A strap over the toes holds a work boot in the tray-shaped foot of a powered leg. On the outer side the strap runs through a metal ladder buckle, and this part ties that buckle to the tray. The buckle hangs by a round bar, 4 mm thick and made for 38 mm webbing, which sits 19 mm above a pair of 4.2 mm holes in the tray's 3 mm wall. The holes are 18 mm apart, side by side. When the wearer lifts the foot, the leg's weight of about 6 kg hangs on the boot's straps, so allow 60 N here. The buckle must be free to tilt with the boot. It gets wet, dirty and stepped on. Two feet a frame, ten pieces a year.

Webbing lets the buckle tilt and doesn't mind being stepped on. A length of 2 mm webbing, 38 mm wide to fill the bar, is cut, passed round the bar and folded back on itself. A box of stitching holds the fold closed.

Both layers run down past the holes and end 10 mm below them. Two 4 mm rivets, 18 mm apart, go through both layers and the tray wall, with washers to spread their grip. The stitching therefore doesn't carry the pull alone: if it wears through, the rivets still hold both ends of the loop. Two rivets also keep the tab from turning.

At 60 N the pull is tiny for webbing of this width, so the buckle sets the width, and strength doesn't. Cutting and sewing need no tool, which suits ten a year.

The part in CadQuery (millimetres):

```python
"""Toe tab."""

from math import cos, radians, sin
import cadquery as cq

BOOT_BALL = 130
BINDINGS = {"Toe": ((92, 17), 12, 19, BOOT_BALL)}  # foot of the arch, lean, height of the buckle, span
BINDING_WIDTH, BINDING_RIVETS, WEBBING = 38, (-9, 9), 2
LADDER_BAR = 4
LADDER_TURN = 45
TAIL_LIFT = WEBBING + 0.1


def polar(r, angle, about=(0, 0)):
    return (about[0] + r * cos(radians(angle)), about[1] + r * sin(radians(angle)))


buckle = BINDINGS["Toe"][2]
end = -10  # height of both ends of the webbing
slant = radians(LADDER_TURN)

# the loop round the ladder lock's bar
inner = LADDER_BAR / 2 + 0.1
outer = inner + WEBBING
bar = (WEBBING + inner, buckle)

# the bend from the slant into the tail, with an inside radius of WEBBING
tail = TAIL_LIFT + WEBBING  # outer side of the tail
reach = outer + WEBBING
run = (reach * cos(slant) - (tail + WEBBING - bar[0])) / sin(slant)  # length of the slant
bend = (tail + WEBBING, buckle - reach * sin(slant) - run * cos(slant))

tab = (
    cq.Workplane("YZ")
    .moveTo(0, end)
    .lineTo(0, buckle)
    .threePointArc(polar(outer, 90 - LADDER_TURN / 2, bar), polar(outer, -LADDER_TURN, bar))
    .lineTo(*polar(WEBBING, 180 - LADDER_TURN, bend))
    .threePointArc(polar(WEBBING, 180 - LADDER_TURN / 2, bend), (tail, bend[1]))
    .lineTo(tail, end)
    .lineTo(TAIL_LIFT, end)
    .lineTo(TAIL_LIFT, bend[1])
    .threePointArc(polar(2 * WEBBING, 180 - LADDER_TURN / 2, bend), polar(2 * WEBBING, 180 - LADDER_TURN, bend))
    .lineTo(*polar(inner, -LADDER_TURN, bar))
    .threePointArc(polar(inner, 90 - LADDER_TURN / 2, bar), (WEBBING, buckle))
    .lineTo(WEBBING, end)
    .close()
    .extrude(BINDING_WIDTH / 2, both=True)
)

rivets = (
    cq.Workplane("XZ")
    .pushPoints([(x, 0) for x in BINDING_RIVETS])
    .circle(4 / 2)
    .extrude(tail + 1, both=True)
)

result = tab.cut(rivets)
```
